Design the sliding stop that ends a camera head's pan travel. Two stand on a fixed ring; an installer moves and locks them from outside with a screwdriver.

Heights are from the mounting face. The ring runs from 42 to 56. Outside it is 112 mm across at 42, leaning in 1°. Inside it is 104 at the top, narrowing downward at 2° to a ledge at 45, with a groove 106 across from 50 to 52.5. The turning head leaves free the space outside radius 46 and below 65. Its lever, 7 wide, passes at radius 63.5 to 65 and hangs down to 51; the stop must push it sideways.

At full travel the two stops stand 11.2° apart. If a switch fails, the drive pushes with 9.5 N m, about 150 N at the lever. Outdoors, 10,000 a year.

The stop straddles the ring, and an M4 screw through its outer leg clamps it at 2 N m. That is about 2,500 N. With friction of 0.15 on both faces it holds 750 N, well over the 150 N push.

The ring widens downward, so clamping pushes the stop up with about 2,500 × (tan 1° + tan 2°) = 130 N. Friction holds that on clean faces; a toe in the groove holds it on greasy ones too. The outer leg has 1 mm of play, which lets the toe pass the ring's lip.

The clamp force bends the 9 x 5 mm inner leg, which the 2° draft thins to 4.7 mm at its sides, at about 2,500 × 9.8/34 = 720 MPa. Mild steel would yield, so I use 42CrMo4 tempered to 30 HRC, nickel plated. Investment casting gives hook, toe and finger in one piece, and only the thread is cut. The bending peaks in the inside corners at the top of both legs. A hardened casting can crack there if they are sharp, so both are rounded 0.5 mm. Level with the ring's top, the inner radius would foul the ring's sharp edge and hold the stop 0.3 mm high, and the toe has only 0.2 mm above it in the groove. So the bridge is relieved 0.6 mm beside the inner leg: the radius begins 0.1 mm above the ring, and the bridge rests on the ring from radius 53.8 outward. The bridge is 6.6 mm high, which leaves 6 mm over the relief, at about 2,500 × 13.3/51 + 2,500/53 = 700 MPa. The outer leg's play leaves room for the outer radius, which lifts the stop by less than 0.1 mm while the toe enters the groove.

The width is 9 mm, because two stops 11.2° apart almost touch at their inner ends. A 1.8 mm finger reaches radius 67, across the lever's path.

The part in CadQuery (millimetres):

```python
"""Pan stop."""

import math
import cadquery as cq


def tan(angle):
    return math.tan(math.radians(angle))


CORE_DRAFT = 2
RING_D, RING_WALL, RING_Z0, RING_Z1, LEDGE_Z = 112, 4, 42, 56, 45
RING_GROOVE_Z = 50
RING_GROOVE_W = 2.5
STOP_W = 9
STOP_LEG = 5.5
STOP_HOOK = 5
STOP_TOP = 6.6
STOP_SCREW_Z = 46.3
STOP_TOE, STOP_GAP = 0.7, 1  # the gap between the ring and the outer leg lets the toe pass the ring's lip
STOP_ROOT_R, STOP_RELIEF_W, STOP_RELIEF_H = 0.5, 1, 0.6  # the relief under the bridge lifts the inner leg's root radius clear of the ring's edge
FINGER_R, FINGER_T, FINGER_H = 67, 1.8, 7

RING_BORE = RING_D - 2 * RING_WALL


def pan_stop_casting():
    """A clamp that straddles the ring: x is the radius, y the height, z runs along the ring. The toe in the ring's groove keeps it
    from climbing while its screw is tightened to 2 N m."""
    inner, outer, top = RING_BORE / 2 - 0.02, RING_D / 2 + STOP_GAP, RING_Z1 + STOP_TOP
    hook_z, toe_z0, toe_z1 = LEDGE_Z + 0.3, RING_GROOVE_Z + 0.3, RING_GROOVE_Z + RING_GROOVE_W - 0.2

    def bore(z):
        return inner - (RING_Z1 - z) * tan(CORE_DRAFT), z

    points = [(inner - STOP_HOOK, hook_z), bore(hook_z),
              bore(RING_Z1 + STOP_RELIEF_H), (inner + STOP_RELIEF_W, RING_Z1 + STOP_RELIEF_H), (inner + STOP_RELIEF_W + STOP_RELIEF_H, RING_Z1),
              (outer, RING_Z1), (outer, RING_Z0 + 0.3), (outer + STOP_LEG, RING_Z0 + 0.3), (outer + STOP_LEG, top), (inner - STOP_HOOK, top)]
    section = (
        cq.Sketch()
        .polygon([*points, points[0]])
        .vertices(cq.selectors.BoxSelector((0, RING_Z1 - 0.1, -1), (RING_D, top - 0.1, 1)))
        .fillet(STOP_ROOT_R)
    )
    clamp = cq.Workplane("XY").placeSketch(section).extrude(STOP_W / 2, taper=CORE_DRAFT)

    # the toe starts in the middle of the inner leg
    toe_x0, toe_x1 = inner - STOP_HOOK / 2, inner + STOP_TOE
    toe = (
        cq.Workplane("XY")
        .center((toe_x0 + toe_x1) / 2, (toe_z0 + toe_z1) / 2)
        .rect(toe_x1 - toe_x0, toe_z1 - toe_z0)
        .extrude(STOP_W / 2, taper=CORE_DRAFT)
    )

    plan = (
        cq.Sketch()
        .push([(outer + STOP_LEG, RING_Z1 + 5.5 - FINGER_H / 2)])
        .rect(2 * (FINGER_R - outer - STOP_LEG), FINGER_H)
        .reset()
        .vertices()
        .fillet(1)
    )
    finger = cq.Workplane("XY").placeSketch(plan).extrude(FINGER_T / 2, taper=CORE_DRAFT)

    return clamp.union(toe).union(finger).mirror("XY", union=True)


screw = (
    cq.Workplane("YZ", origin=(RING_D / 2, STOP_SCREW_Z, 0))
    .circle(2)
    .extrude(STOP_GAP + STOP_LEG + 1)
)

result = pan_stop_casting().cut(screw)
```
